A welding torch hangs beside the wrist of a six-axis robot, and this piece carries it. Measure from the centre of the tool flange's face, x toward the torch and depth away from the robot.

- Tool flange ISO 9409-1-40-4-M6: 25 mm recess 4 deep, four M6 on 40 mm at 45°, 6 mm pin hole at x 20.
- Shock sensor: 56 mm wide, flat back at x 107. Four M5 screws enter from its side, 21 mm to either side, at depths 36 and 71.
- The sensor's rubber hood has a radius of 27.5 mm about x 135. It starts at depth 23 and reaches back past the flange.

The welding wire ends on the flange's axis at depth 386. The sensor gives way at 30 N there. Spatter and heat surround it. We build 1,500 a year.

The two faces stand square to each other, so the piece is an angle: a foot under the flange and a leg behind the sensor. I cast it in A356-T6 and mill the two faces. That keeps it light at the far end of the arm, and a cast corner can have generous radii.

At the corner, 30 N at the wire's end gives 30 × 0.372 = 11 N m. The leg is 56 by 14 mm, so the stress is about 6 MPa. The thickness is there for stiffness and for the M5 threads, which go right through the leg.

The foot is also 14 mm thick, spot-faced to 12 under the M6 heads. A spigot 3 mm high enters the flange's recess, and the pin sets the torch's direction. The outer corner has a 22 mm radius and falls away from the sensor's hood.

The model, in build123d:

```python
"""Torch bracket. The origin is the centre of the tool flange's face, with x toward the torch; z looks back toward the robot, so depths are negative."""

import functools
import math
from typing import NamedTuple
from build123d import *

X, Y, Z = Vector(1, 0, 0), Vector(0, 1, 0), Vector(0, 0, 1)
PLAN = Plane.XY
SIDE = Plane.XZ
PITCH = {3: 0.5, 4: 0.7, 5: 0.8, 6: 1.0, 8: 1.25, 10: 1.5, 12: 1.75, 14: 2.0, 16: 2.0, 18: 1.0, 28: 1.5}  # M18 and M28 are fine
CLEARANCE = {3: 3.4, 4: 4.5, 5: 5.5, 6: 6.6, 8: 9, 10: 11, 12: 13.5, 14: 15.5, 16: 18}
HEAD = {3: (5.5, 2.5), 4: (7, 3), 5: (8.5, 4), 6: (10, 5), 8: (13, 6), 10: (16, 8), 12: (18, 10), 14: (21, 12), 16: (24, 14)}  # ISO 4762: head, key


class Holes(NamedTuple):
    """Holes that start at their points; way leads out of the metal. Kinds: through, blind, ream, tap, tap through."""
    points: list
    way: Vector
    d: float
    depth: float
    kind: str = "through"


class Seats(NamedTuple):
    """Round flat-bottomed cuts that stand on their points. cored: the width that is open already; fit: H7, with a lead-in; seal: an O-ring enters, over a longer one."""
    points: list
    way: Vector
    d: float
    height: float
    cored: float = 0
    fit: bool = False
    seal: bool = False


class Facing(NamedTuple):
    """A flat cut over the rectangle between two corners; island: the diameter of a spigot left in its middle; corner: its radius, where walls stand round it."""
    points: list
    way: Vector
    height: float
    island: float = 0
    corner: float = 0


class BackFacing(NamedTuple):
    """A ring from d out to rim, cut behind a flange by a disc cutter whose arbor comes along way."""
    points: list
    way: Vector
    d: float
    rim: float
    width: float


class BackSeat(NamedTuple):
    """A round face of diameter d, cut behind a wall by a disc cutter that comes through its bore along way."""
    points: list
    way: Vector
    d: float
    width: float


class Slit(NamedTuple):
    """A saw cut square to way, from the line between its points outward."""
    points: list
    way: Vector
    out: Vector
    depth: float


class Screws(NamedTuple):
    """Cap screws whose heads bear at the points and look along way; grip: what they clamp before the thread begins."""
    points: list
    way: Vector
    d: int
    length: int
    grip: float

    def below(self, depth):
        return [Vector(p) - self.way * depth for p in self.points]

    def clear(self, more=0):
        return Holes(self.points, self.way, CLEARANCE[self.d], self.grip + more)

    def tapped(self, through=0):
        return Holes(self.below(self.grip), self.way, self.d, through or self.length - self.grip + 2 * PITCH[self.d], "tap through" if through else "tap")

    def sunk(self, height, d=0):
        return Seats(self.points, self.way, d or HEAD[self.d][0] + 1, height)

    def seen_from(self, place):
        frame = Plane(place)
        return self._replace(points=[frame.to_local_coords(Vector(p)) for p in self.points], way=frame.to_local_coords(frame.origin + self.way))


def polar(r, degrees):
    return r * math.cos(math.radians(degrees)), r * math.sin(math.radians(degrees))


def at(point, way=Z, across=None):
    """The place whose z looks along way."""
    return Plane(Vector(point), across or (Y if abs(way.X) > 0.01 else X), way).location


def ring(centre, way, d, count, first=0, without=()):
    """Points on a bolt circle."""
    return [(at(centre, way) * Pos(*polar(d / 2, first + 360 * k / count))).position for k in range(count) if k not in without]


FLOOR = Location()
DRAFT = 1.2
LEAD_IN = 0.5
PILOT_PLAY = 0.08
SEAL_LEAD, SEAL_ANGLE = 1, 30  # lead-in for an O-ring
SLIT_W = 1.5
FLANGE_CIRCLE = 40
FLANGE_RECESS = (25, 4)
FLANGE_PIN = 6
TORCH_X = 135
SENSOR_W = 56
HOLDER_T, HOLDER_LEG, HOLDER_DROP = 12, 14, -84
HOLDER_FACE = TORCH_X - SENSOR_W / 2
HOLDER_SCREWS = Screws(ring((0, 0, -HOLDER_T), -Z, FLANGE_CIRCLE, 4, 45), -Z, 6, 20, HOLDER_T)
SENSOR_SCREWS = Screws([(HOLDER_FACE + 30, y, z) for y in (-21, 21) for z in (-36, -71)], X, 5, 40, 30)


def outline(corners):
    """A polygon (u, v, radius), counter-clockwise, with rounded corners."""
    with BuildSketch() as sketch:
        Polygon(*[c[:2] for c in corners], align=None)
        for c in corners:
            if len(c) > 2 and c[2]:
                fillet(sketch.vertices().sort_by_distance((*c[:2], 0))[0], c[2])
    return sketch.sketch


def pad(sketch, plane, start, end, edge=0, draft=DRAFT):
    """The sketch drawn from one coordinate to another, square to its plane, with draft and a rounded far edge."""
    sign = -1 if plane is SIDE else 1
    faces = [f if f.normal_at().Z > 0 else -f for f in sketch.faces()]
    with BuildPart() as part:
        extrude(faces, abs(end - start), taper=draft)
        if edge:
            fillet(part.edges().group_by(Axis.Z, tol_digits=3)[-1], edge)
    solid = part.part if sign * (end - start) > 0 else part.part.mirror(Plane.XY)
    return plane.offset(sign * start).location * solid


def two_pads(sketch, start, end, edges=(0, 0)):
    """The sketch drawn both ways from a parting at y = 0."""
    with BuildPart() as part:
        add(pad(sketch, SIDE, 0, start, edges[0]))
        add(pad(sketch, SIDE, 0, end, edges[1]))
    return part.part


def prism(sketch, plane, start, end, edge=0):
    return pad(sketch, plane, start, end, edge, 0)


def block(xs, ys, zs, edge=0):
    with BuildPart() as part:
        with Locations(tuple(sum(s) / 2 for s in (xs, ys, zs))):
            Box(*(abs(s[1] - s[0]) for s in (xs, ys, zs)))
        if edge:
            fillet(part.edges(), edge)
    return part.part


def spun(profile, place=FLOOR):
    """A profile (radius, z, corner) turned about the z of a place."""
    with BuildPart() as part:
        revolve((Plane.XZ.location * outline(profile)).faces(), Axis.Z)
    return place * part.part


def steps(bore, start, *lands):
    """The profile of a stepped sleeve: each land is (diameter, the z at which it ends)."""
    profile = [(bore / 2, start)]
    for d, end in lands:
        profile += [(d / 2, profile[-1][1]), (d / 2, end)]
    return profile + [(bore / 2, profile[-1][1])]


def cutters(feature):
    """What the tools of a feature take away."""
    if isinstance(feature, Facing):
        a, b = (Vector(p) for p in feature.points)
        slab = block(*zip(a, b + feature.way * feature.height))
        if feature.corner:
            floor = at((a + b) / 2, feature.way)
            w, h, _ = (round(2 * abs(v), 6) for v in Plane(floor).to_local_coords(b))
            with BuildSketch() as pocket:
                if min(w, h) > 2 * feature.corner:
                    RectangleRounded(w, h, feature.corner)
                else:
                    SlotOverall(max(w, h), min(w, h), rotation=90 * (h > w))
            slab = floor * prism(pocket.sketch, PLAN, 0, feature.height)
        r, h = feature.island / 2, feature.height
        return [slab - spun([(0, 0), (r, 0), (r, h - LEAD_IN), (r - LEAD_IN, h), (0, h)], at((a + b) / 2, feature.way)) if r else slab]
    if isinstance(feature, Slit):
        a, b = (Vector(p) for p in feature.points)
        return [block(*zip(a - feature.way * SLIT_W / 2, b + feature.way * SLIT_W / 2 + feature.out * feature.depth))]
    r = feature.d / 2
    if isinstance(feature, BackSeat):
        profile = steps(0, -feature.width, (feature.d, 0))
    elif isinstance(feature, BackFacing):
        profile = steps(feature.d, -feature.width, (feature.rim + 2, 0))
    elif isinstance(feature, Seats):
        h = feature.height
        wide, deep = (SEAL_LEAD, SEAL_LEAD / math.tan(math.radians(SEAL_ANGLE))) if feature.seal else (LEAD_IN, LEAD_IN)
        profile = [(0, 0), (r, 0), *([(r, h - deep), (r + wide, h)] if feature.fit else [(r, h)]), (0, h)]
    elif feature.kind == "ream":
        core, reamed, drilled = r - 0.1, feature.depth + 0.7, feature.depth + 1.5
        profile = [(0, 0), (0, -drilled - 0.36 * core), (core, -drilled), (core, -reamed), (r, -reamed), (r, 0)]
    elif feature.kind == "tap":
        core, drilled = r - PITCH[feature.d] / 2, feature.depth + 2 * PITCH[feature.d]
        profile = [(0, 0), (0, -drilled - 0.36 * core), (core, -drilled), (core, -feature.depth), (r, -feature.depth), (r, 0)]
    else:
        profile = [(0, 0), (0, -feature.depth - 0.36 * r), (r, -feature.depth), (r, 0)]
    tool = spun(profile)
    return [at(p, feature.way) * tool for p in feature.points]


def cut(*features):
    """Machines the features into the piece that is being built."""
    if features:
        add([tool for feature in features for tool in cutters(feature)], mode=Mode.SUBTRACT, clean=False)


@functools.cache
def holder_body():
    leg = HOLDER_FACE - HOLDER_LEG
    section = outline([(-28, -HOLDER_T - 2, 4), (leg, -HOLDER_T - 2, 14), (leg, HOLDER_DROP, 4), (HOLDER_FACE + 2, HOLDER_DROP, 2), (HOLDER_FACE + 2, 2, 22), (20, 2, 2), (16, 5, 2), (-16, 5, 2), (-20, 2, 2), (-28, 2, 2)])
    return two_pads(section, -SENSOR_W / 2, SENSOR_W / 2)


HOLDER_PIN = Holes([(FLANGE_CIRCLE / 2, 0, 0)], Z, FLANGE_PIN, HOLDER_T + 2, "ream")
HOLDER_CUTS = [
    Facing([(-20, -30, 3), (20, 30, 3)], Z, 2), Facing([(-30, -30, 0), (30, 30, 0)], Z, 3, island=FLANGE_RECESS[0] - PILOT_PLAY), Facing([(25, -40, 0), (HOLDER_FACE + 4, 40, 0)], Z, 3, corner=10),
    HOLDER_PIN._replace(d=FLANGE_PIN - 0.02), Holes(HOLDER_SCREWS.below(HOLDER_T), Z, CLEARANCE[6], HOLDER_T + 2), HOLDER_SCREWS.sunk(2, 12),
    Facing([(HOLDER_FACE, -30, HOLDER_DROP), (HOLDER_FACE, 30, 0)], X, 2), SENSOR_SCREWS.tapped(through=HOLDER_LEG),
]

with BuildPart() as holder:
    add(holder_body())
    cut(*HOLDER_CUTS)

result = holder.part
```
